Round an incubator's doorway, the liner at 50 °C must be joined to the outer shell at 20 °C without a metal path between them; this part is the horizontal member, used at top and bottom, 800 a year. Measured inward from its outer edge, 916 mm long, and back from the shell's front face, the shell lies behind the first 17 mm, and the liner's front is 19 mm back, ends at 63 mm, and has holes for 4.2 mm screws at 47.5 mm, 350 and 386 mm either side of the middle. The door's gasket presses with about 40 N on a steel strip, 22 × 1 mm on 0.5 mm tape, that must lie flush from 10 to 32 mm, 3 mm in front of the shell; upright members of the same depth meet both ends at 45°, and condensation and 70% ethanol are normal.

What matters is how little heat crosses the 19 mm from liner to shell. A 1 mm stainless web along this side, 0.82 m long, would pass 15 × 0.001 × 0.82 / 0.019 × 30 = 19 W. PVC conducts about 0.17 W/mK, and the section is hollow: its four upright walls, 9.6 mm together, pass 0.17 × 0.0096 × 0.82 / 0.019 × 30 = 2 W.

PVC also stands water and wiping with ethanol. With one section over the whole length, it is extruded, then mitred and drilled.

A front plate, 63 mm wide and 3 mm thick, covers the shell's edge. Behind it a box 31 mm wide reaches back to the liner. A groove 22 mm wide and 1.5 mm deep takes the steel strip and its tape flush.

The 5 mm screw holes run through the middle chamber, which is 5.4 mm wide. The ribs on either side of it support the screw heads, so tightening doesn't crush the hollow section.

CAD program (FreeCAD, mm):

```python
"""Short breaker. y runs inward from its outer edge; z = 0 is the shell's front face and z points forward, so the liner's front is at z = -19."""

import FreeCAD as App
import Part
from FreeCAD import Vector

HANDS = (-1, 1)
CLEAR = 5
TAPE = 0.5  # foam tape between plastic and metal
LINER_T = 1
LINER_Y = (20, 687)
DOOR_W = 916
JAMB_W = 63
JAMB_T = 3
STRIP = (10, 32)

JAMB_SCREWS = [Vector(s * (DOOR_W / 2 - a), (STRIP[1] + JAMB_W) / 2, JAMB_T) for s in HANDS for a in (72, 108)]


def about(size, middle=0):
    return middle - size / 2, middle + size / 2


def holes(places, d, reach=10):
    return [Part.makeCylinder(d / 2, 2 * reach, p - Vector(0, 0, reach)) for p in places]


def strip(across, high):
    """A bar along x, long enough to be mitred."""
    return Part.makeBox(2 * DOOR_W, across[1] - across[0], high[1] - high[0], Vector(-DOOR_W, across[0], high[0]))


def mitred(bar, length):
    """The bar between 45 degree cuts, with its full length at y = 0."""
    box = bar.BoundBox
    low, high = box.ZMin - 1, box.ZMax + 1
    corners = [
        Vector(-length / 2 - JAMB_W, -JAMB_W, low),
        Vector(length / 2 + JAMB_W, -JAMB_W, low),
        Vector(0, length / 2, low),
    ]
    wedge = Part.Face(Part.makePolygon(corners + corners[:1])).extrude(Vector(0, 0, high - low))
    return bar.common(wedge)


depth, wall, screws = LINER_Y[0] - LINER_T, 2.5, (STRIP[1] + JAMB_W) / 2

bar = strip((0, JAMB_W), (0, JAMB_T)).fuse(strip((STRIP[1], JAMB_W), (-depth, 0))).removeSplitter()
bar = bar.cut(strip(STRIP, (JAMB_T - LINER_T - TAPE, JAMB_T)))
for across in (STRIP[1] + wall, screws - CLEAR), about(CLEAR + 0.4, screws), (screws + CLEAR, JAMB_W - wall):  # two ribs bear the screws' heads
    bar = bar.cut(strip(across, (wall - depth, JAMB_T - wall)))

breaker = mitred(bar, DOOR_W)
for hole in holes(JAMB_SCREWS, CLEAR, 30):
    breaker = breaker.cut(hole)

result = breaker.removeSplitter()
Part.show(result)
```
